- Takes the thread of an M4 screw that clamps an acetal gib up against the underside of a sliding press fixture. There are four such screws in a press, so 2,000 pieces a year.
- The gib is 6 thick. A pocket may be cut into it from below, round the screw's axis: up to 12 wide, 24 long and 4.4 deep. The gib's hole for the screw is 4.5.
- The screw comes from above. Its tip ends 0.2 above the gib's underside, and nothing may stand out below that underside, because the base passes 0.5 beneath.
- The screw is tightened to 1.5 N m from above, while nobody can reach the nut. Two of the four are slackened and tightened again whenever play is taken up.
- Acetal creeps: keep the lasting pressure on it under 15 MPa.
- Dry workshop, with some grease from the rail.

The acetal decides the size. At 1.5 N m an M4 screw pulls with about 1.5 / (0.2 × 0.004) = 1,875 N. A standard M4 nut, 7 across flats, would put that on some 27 mm², or 70 MPa, and sink in.

- **Outline:** 18 × 10 with round ends. Less the 4.5 hole in the gib, it bears on 143 mm²: 13 MPa, under the 15 allowed.
- **Against turning:** the plate is longer than it is wide, so a close pocket holds it while the screw is driven from above. The round ends suit a pocket cut with an end mill.
- **Thickness, 4:** the thread is as long as the screw's diameter. In a pocket 4.4 deep the plate stays 0.4 inside the gib's underside, and the screw passes through its whole thread.
- **Material and process:** 304 sheet, cut by laser, then drilled and tapped M4 through. It needs no coating.

The part in CadQuery (millimetres):

```python
"""Gib nut."""

import cadquery as cq

GIB_NUT, GIB_NUT_T = (18, 10), 4  # a tapped plate under the gib spreads each screw's pull over the acetal

result = (
    cq.Workplane("XY")
    .slot2D(*GIB_NUT, angle=90)
    .extrude(GIB_NUT_T)
    .faces(">Z")
    .workplane()
    .hole(4)  # M4 through
)
```
